- Joins the gear of a robot's elbow to the forearm. Datum: the end face of the forearm's port; depths go into the port. Angles run clockwise as one looks into the port.
- Gear ring: Ø60, its face on the datum plane, fixed by M3 screws from the port side, eight on Ø54 at 45° pitch from 0°. It must be centred.
- Port: bore Ø66, 7.5 mm deep, with eight radial M3 screws at depth 3.2. Seven stand at 45° pitch from 67.5°, the eighth at 32.5°. Behind the bore, Ø56 is free to depth 12.
- Housing round the gear: bore Ø70.
- Motor shaft end: Ø16, to depth 2.9, with a seal 16 × 22 × 3 that keeps grease in.
- Wire tube: Ø9.95, bonded over 5 mm.
- Torque 28 Nm at peak, 38 Nm when the brake slips.
- 3,000 a year.

Everything here is centred on one axis, so I turn the flange from 6061 and drill it afterwards. It is a disc 7 mm thick that lies inside the port. A lip of Ø69, 2 mm high, rests on the port's face and centres the gear ring in its Ø60 recess. It clears the housing by 0.5 mm.

Axial and radial screws share the same 7 mm. I put the axial ones between the radial ones, with counterbores 2.5 mm deep. The tightest wall, beside the odd radial screw, is 1.4 mm. The radial threads are blind, 6 mm deep. At 38 Nm each radial screw carries 38 / 0.033 / 8 = 144 N.

In the middle, a pocket 3.5 mm deep takes the seal and leaves 0.6 mm beyond the shaft's end. Behind it, a Ø27 boss reaches to depth 8.5, which gives the tube its 5 mm of bond.

CAD program (CadQuery, mm):

```python
"""Medium output flange. The slim gear's output flange lies within the port that it carries. Its screws stand between the radial ones of the seam.
The port's end face lies at z = -47.5, with the port below it: depths run towards -Z, and the brief's angles run clockwise seen from above."""

import cadquery as cq

SLIP = 0.015
PRESS = 0.015
LEAD = 0.4  # lead-in chamfer
PITCH = {2.5: 0.45, 3: 0.5, 4: 0.7, 5: 0.8, 6: 1, 8: 1, 16: 1.5}
CLEARANCE_HOLE = {2.5: 2.9, 3: 3.4, 4: 4.5, 5: 5.5, 6: 6.6}
SEAM_KEY = 10  # one screw of each seam stands so many degrees off its pitch: a link goes on one way only
SPLINE_PILOT = 2
OUTPUT_COUNTERBORE, OUTPUT_SINK, SEAM_TAP = 6.5, 2.5, 6  # counterbores and radial threads of the elbow's output flange
SEAL_SINK = 0.5
SEAL_WALL = 2.5
TUBE_SEAT_L = 5

seam = -47.5  # end face of the port that the output carries
band = 6.5  # length of the ring seat
seam_screws = (8, 3, 8)  # count, thread, length
output_screws = (8, 3, 16, 54)  # count, thread, length, circle
spline_r = 30
output_seal = (16, 22, 3)  # bore, outside, width

mouth_r = 35
spigot_r = mouth_r - 2
spigot_l = band + 0.5
tube_seat = 10 / 2
boss_r = output_seal[1] / 2 + SEAL_WALL
z_spline = seam
z_floor = z_spline - SEAL_SINK - output_seal[2]
z_boss = z_floor - TUBE_SEAT_L


def tapped_hole(d, depth):
    """A blind tapped hole inwards along X from the spigot's surface, drilled three pitches deeper."""
    core, end = (d - PITCH[d]) / 2, depth + 3 * PITCH[d]
    return (
        cq.Workplane("XZ", origin=(spigot_r, 0, seam - spigot_l / 2 + 0.3))
        .polyline([(0, 0), (0, d / 2), (-depth, d / 2), (-depth, core), (-end, core), (-end - 0.6 * core, 0)])
        .close()
        .revolve(360, (0, 0, 0), (1, 0, 0))
    )


def output_disc():
    end, rim, spigot, seal = seam - spigot_l, z_spline + SPLINE_PILOT, spigot_r - SLIP, output_seal[1] / 2 - PRESS
    rim_r = mouth_r - 0.5
    return (
        cq.Workplane("XZ")
        .polyline([
            (tube_seat, z_boss),
            (boss_r - LEAD, z_boss), (boss_r, z_boss + LEAD),
            (boss_r, end),
            (spigot - LEAD, end), (spigot, end + LEAD),
            (spigot, seam),
            (rim_r, seam),
            (rim_r, rim - LEAD), (rim_r - LEAD, rim),
            (spline_r + LEAD, rim), (spline_r, rim - LEAD),
            (spline_r, z_spline),
            (seal + LEAD, z_spline), (seal, z_spline - LEAD),
            (seal, z_floor),
            (tube_seat + 0.15, z_floor), (tube_seat, z_floor - 0.15),
        ])
        .close()
        .revolve(360, (0, 0, 0), (0, 1, 0))
    )


from_below = cq.Plane(origin=(0, 0, seam - spigot_l), xDir=(1, 0, 0), normal=(0, 0, -1))

flange = (
    output_disc()
    .copyWorkplane(cq.Workplane(from_below))
    .polarArray(output_screws[3] / 2, 0, 360, output_screws[0])
    .cboreHole(CLEARANCE_HOLE[output_screws[1]], OUTPUT_COUNTERBORE, OUTPUT_SINK)
)

first, *others = [(k + 0.5) * 360 / seam_screws[0] for k in range(seam_screws[0])]
for angle in [first + SEAM_KEY, *others]:
    flange = flange.cut(tapped_hole(seam_screws[1], SEAM_TAP).rotate((0, 0, 0), (0, 0, 1), -angle))

result = flange
```
